Ties and belts hang on a rod that slides out of a wooden bar, one at each end; 4,000 a year. Measure from the bar's end face.

The bar has a waxed hole of 4.5 mm, 50 mm long, then a slot that runs 87 mm further in. The rod must reach 80 mm out. There a DIN 6799 clip, size 3.2 and 0.6 mm thick, meets the inner end of the hole and stops it. The clip is fitted from below, after the rod is in. On its way in, the tail must pass through an O-ring of 3.8 mm bore sitting in the hole.

A ball with a 3.95 mm bore, 4 mm deep, is pressed on the front; its flat rests on the bar when the rod is home.

Ties weigh 5 N. A hard tug is 20 N down at full reach, and must leave no bend. An outward pull may reach 50 N. Fingers and damp cloth touch it.

Bending at the mouth of the hole decides the diameter. A tug of 20 N at 80 mm is 1,600 N mm, which in a 4 mm rod gives 255 MPa. Drawn free-cutting steel 11SMnPb30 yields at about 440 MPa. At 3 mm the stress would be 604 MPa.

I saw the rod from bright drawn bar and keep the drawn skin as the sliding face, so only the ends are turned. That avoids turning a long thin piece.

The length adds up from the front: 4 mm in the ball, 80 mm of reach, 50 mm of guide and 3.5 mm of tail, 137.5 mm in all. The clip's groove starts at 134 mm. It is 3.2 mm in diameter and 0.65 mm wide, and at full reach it lies behind the guide, away from the bending.

The tail ends in a 1.5 mm cone, 2.9 mm across at its tip, which leads it through the 3.8 mm ring. The front end is knurled to grip the ball, and a 0.3 mm chamfer starts it. Dark nickel plating protects it from damp cloth and fingers.

The model, in CadQuery:

```python
"""Tie rod. Along z, from its knurled end back to the tail."""

from math import radians, tan
import cadquery as cq

rod_d = 4
ball_depth = 4
rod_chamfer = 0.3
travel, guide_l = 80, 50
groove_d = 3.2
clip_t = 0.6
groove_w = clip_t + 0.05
tail_l, lead_l, lead_angle = 3.5, 1.5, 20  # behind the guide with the rod out; the cone leads it through the ring
groove_z = ball_depth + travel + guide_l
rod_l = groove_z + tail_l

r = rod_d / 2
rod = (
    cq.Workplane("XZ")
    .polyline([
        (0, 0),
        (r - rod_chamfer, 0),
        (r, rod_chamfer),
        (r, groove_z),
        (groove_d / 2, groove_z),
        (groove_d / 2, groove_z + groove_w),
        (r, groove_z + groove_w),
        (r, rod_l - lead_l),
        (r - lead_l * tan(radians(lead_angle)), rod_l),
        (0, rod_l),
    ])
    .close()
    .revolve(360, (0, 0, 0), (0, 1, 0))
)

result = rod
```
